A short tendon behind a prosthetic ankle winds up the foot's spring. This is its upper half. Datum: the centre of the upper pin, distances down the tendon.

- A spherical bearing, 16 mm outside and 8 mm wide overall, sits on the pin. Press-in shield washers with 16.2 mm spigots close it on both sides.
- The bearing lies between two cheeks 14 mm apart, which end 9.5 mm below the pin. The wall ahead is 13 mm from the pin. The tendon tilts sideways up to 8°.
- The lower half has an M10 × 1 male thread. It ends at 32 mm in the neutral setting, and its full thread begins at 56 mm. A 5 mm lock nut goes between the halves.
- Pull is 2,450 N at each step.
- The fitter turns the halves to set length, and must see that enough thread is engaged.
- Damp; 20 a year.

The thread is male on the other half, so this one is a female rod end, turned from 42CrMo4 and nickel plated.

The eye is a 21 mm ball shape milled to 8 mm wide. That leaves 3 mm to each cheek for the shields and the tilt. Its two sides hold about 36 mm² of steel, so 2,450 N gives some 70 MPa. The bore is 15.98 mm, a press fit for the bearing.

The shank is 15 mm across, wider than the gap between the cheeks. The flats therefore run down 10 mm before they curve out, past the cheeks' ends. It is 48 mm long, so the 5 mm lock nut still has full thread to sit on. The M10 × 1 thread is 22 mm deep.

A 2.5 mm hole at 43 mm shows whether at least 5 mm of thread is in. A second one sits at 18.5 mm, near the end of the drilling.

A spanner must hold this half while the lock nut is tightened to 30 N m. A round shank would give it no hold, and the shields cover the eye's flats. The shank therefore has two milled flats, 13 mm across, from 20 to 28 mm and on the same sides as the eye's. They leave at least 1.5 mm of wall round the thread.

The model, in CadQuery:

```python
"""Upper link. Female rod end."""

from math import radians, tan
import cadquery as cq

TAP_DRILL = {3: 2.5, 4: 3.3, 5: 4.2, 6: 5, 8: 6.8, 10: 9}
drill_point = 140
lead_in = 0.5
edge_break = 0.3
bearing_d = 16
bearing_press = 0.02
eye_d, eye_w, eye_blend = 21, 8, 8
eye_flat, eye_run_out = 10, 6
upper_link_d, upper_link_l = 15, 48
spanner_flats, flats_from, flats_to = 13, 20, 28  # a spanner holds the shank here against the lock nut
link_thread, link_thread_depth, link_drill_depth = 10, 22, 31  # M10 x 1, locked with 30 N m
witness_d, witness_holes = 2.5, (18.5, 43)


def tapped_hole(size, thread, drilled, bottom):
    """A blind tapped hole that runs up from the height of its mouth."""
    core = TAP_DRILL[size] / 2
    tip = drilled + core / tan(radians(drill_point / 2))
    section = [(0, 0), (size / 2, 0), (size / 2, thread), (core, thread), (core, drilled), (0, tip)]
    return (
        cq.Workplane("XZ", origin=(0, 0, bottom))
        .polyline(section).close()
        .revolve(360, (0, 0, 0), (0, 1, 0))
    )


def eye_flank():
    """What is milled off one side of the link's eye."""
    shoulder = -(eye_flat + eye_run_out)
    return (
        cq.Workplane("YZ")
        .moveTo(eye_w / 2, eye_d)
        .lineTo(eye_w / 2, -eye_flat)
        .tangentArcPoint((eye_w / 2 + eye_run_out, shoulder), relative=False)
        .lineTo(eye_d, shoulder)
        .lineTo(eye_d, eye_d)
        .close()
        .extrude(eye_d, both=True)
    )


def bearing_seat():
    """An eye's bore: a press seat with a lead-in on each side."""
    seat = (bearing_d - bearing_press) / 2
    side = [(seat, eye_w / 2 - edge_break), (seat + edge_break, eye_w / 2), (0, eye_w / 2)]
    return (
        cq.Workplane("XY")
        .polyline(side + [(x, -y) for x, y in reversed(side)]).close()
        .revolve(360, (0, 0, 0), (0, 1, 0))
    )


shank = cq.Workplane("XY").circle(upper_link_d / 2).extrude(-upper_link_l)
link = (
    cq.Workplane("XY")
    .sphere(eye_d / 2)
    .union(shank)
    .edges(cq.selectors.NearestToPointSelector((0, 0, -eye_d / 2)))
    .fillet(eye_blend)
    .faces("<Z").edges().chamfer(lead_in)
)

flank = eye_flank()
link = link.cut(flank).cut(flank.mirror("XZ"))

flats = (
    cq.Workplane("XY", origin=(0, 0, -flats_from))
    .pushPoints([(0, side * (spanner_flats + upper_link_d) / 2) for side in (-1, 1)])
    .rect(upper_link_d, upper_link_d)
    .extrude(-(flats_to - flats_from))
)
witnesses = (
    cq.Workplane("YZ")
    .pushPoints([(0, -drop) for drop in witness_holes])
    .circle(witness_d / 2)
    .extrude(-upper_link_d)
)

result = (
    link.cut(flats)
    .cut(bearing_seat())
    .cut(tapped_hole(link_thread, link_thread_depth, link_drill_depth, -upper_link_l))
    .cut(witnesses)
)
```
